The handle of a pasta machine's crank should spin freely in the cook's fist. Please design it for 50,000 a year.

It runs on a straight steel rod, 8 mm in diameter. Measured along the rod from where its last bend ends, two lugs stand out to 12 mm across, from 0.2 to 4.2 mm. They are the inner stop. The outer stop is made once the grip is on: a press spreads the rod's end to 11 mm, from 58.8 to 60 mm, and its tool must reach that end. Neither stop should touch the hand.

The hand pushes with up to 40 N, anywhere along the grip. Fingers may be floury or damp. The grip isn't oiled, and it is wiped clean.

Polypropylene runs on bright steel without oil, wipes clean and moulds cheaply, so the grip is one black moulding, 69 mm long. It swells from 16.6 to 19.6 mm, and eight ribs, 1.1 mm high, stop floury fingers from slipping.

A solid grip would have walls up to 5.7 mm thick, which sink and cool slowly. This one is hollow, with an outer wall of roughly 1.5 to 2.5 mm. A 2 mm hub and six fins carry it on the rod over a length of 54 mm. That leaves 0.3 mm of play at each stop.

The bore is 8.2 mm in the middle and widens toward both ends, because two mould pins meet there and need draft. At its ends it measures about 8.7 mm, so a push near either end tips the grip by up to 0.8°, or 0.5 mm at the rim. It still spins. A recess 4.5 mm deep hides the lugs. At the other end the open hollow lets the press tool in, and the spread end of the rod stays 9 mm below the rim.

The part in CadQuery (millimetres):

```python
"""Grip. Hollow; it spins on a hub and on fins that run the length of the hand."""

import cadquery as cq

DRAFT = 0.55
GRIP_L, GRIP_MOUTH, GRIP_END, GRIP_RIBS, GRIP_RIB_W, GRIP_RIB_H, RIBS_FROM, RIBS_TO = 69, 16.6, 19.6, 8, 2.6, 1.1, 23, 61
GRIP_HOLLOW = 13.4
GRIP_RECESS = 4.5
GRIP_HUB = 2
GRIP_BEARING = 54
GRIP_BORE = 8.2
FINS = 6
FIN_W = 2


def grip_r(z):
    return (GRIP_MOUTH + (GRIP_END - GRIP_MOUTH) * z / RIBS_TO) / 2


def grip_bore():
    """Narrowest in the middle, where the mould's two pins meet."""
    return (
        cq.Workplane("XY", origin=(0, 0, GRIP_RECESS + GRIP_BEARING / 2))
        .circle(GRIP_BORE / 2)
        .extrude(GRIP_BEARING / 2, both=True, taper=-DRAFT)
    )


recess, inner = GRIP_HOLLOW / 2, GRIP_RECESS + GRIP_HUB
grip = (
    cq.Workplane("XZ")
    .polyline([
        (recess + 0.1, 0), (grip_r(0), 0), (grip_r(RIBS_TO), RIBS_TO), (grip_r(RIBS_TO) - 0.2, GRIP_L), (recess + 0.8, GRIP_L), (recess, inner),
        (0, inner), (0, GRIP_RECESS), (recess, GRIP_RECESS),
    ])
    .close()
    .revolve(360, (0, 0, 0), (0, 1, 0))
)
grip = grip.edges(cq.selectors.RadiusNthSelector(0)).fillet(0.3)
grip = grip.faces(">Z").edges(cq.selectors.RadiusNthSelector(-1)).fillet(1.8)
grip = grip.faces("<Z").edges(cq.selectors.RadiusNthSelector(-1)).fillet(0.6)

fins = (
    cq.Workplane("XY", origin=(0, 0, inner))
    .rect(2 * grip_r(0) - 0.5, FIN_W)
    .extrude(GRIP_BEARING - GRIP_HUB, taper=DRAFT)
)
for i in range(FINS // 2):
    grip = grip.union(fins.rotate((0, 0, 0), (0, 0, 1), i * 360 / (FINS // 2)))
grip = grip.cut(grip_bore())

ridge = (
    cq.Workplane("XY", origin=(grip_r(RIBS_FROM), 0, RIBS_FROM))
    .rect(2 * GRIP_RIB_H, GRIP_RIB_W - 0.8)
    .workplane(offset=RIBS_TO - RIBS_FROM)
    .center(grip_r(RIBS_TO) - grip_r(RIBS_FROM), 0)
    .rect(2 * GRIP_RIB_H, GRIP_RIB_W)
    .loft()
)
for i in range(GRIP_RIBS):
    grip = grip.union(ridge.rotate((0, 0, 0), (0, 0, 1), i * 360 / GRIP_RIBS))

result = grip
```
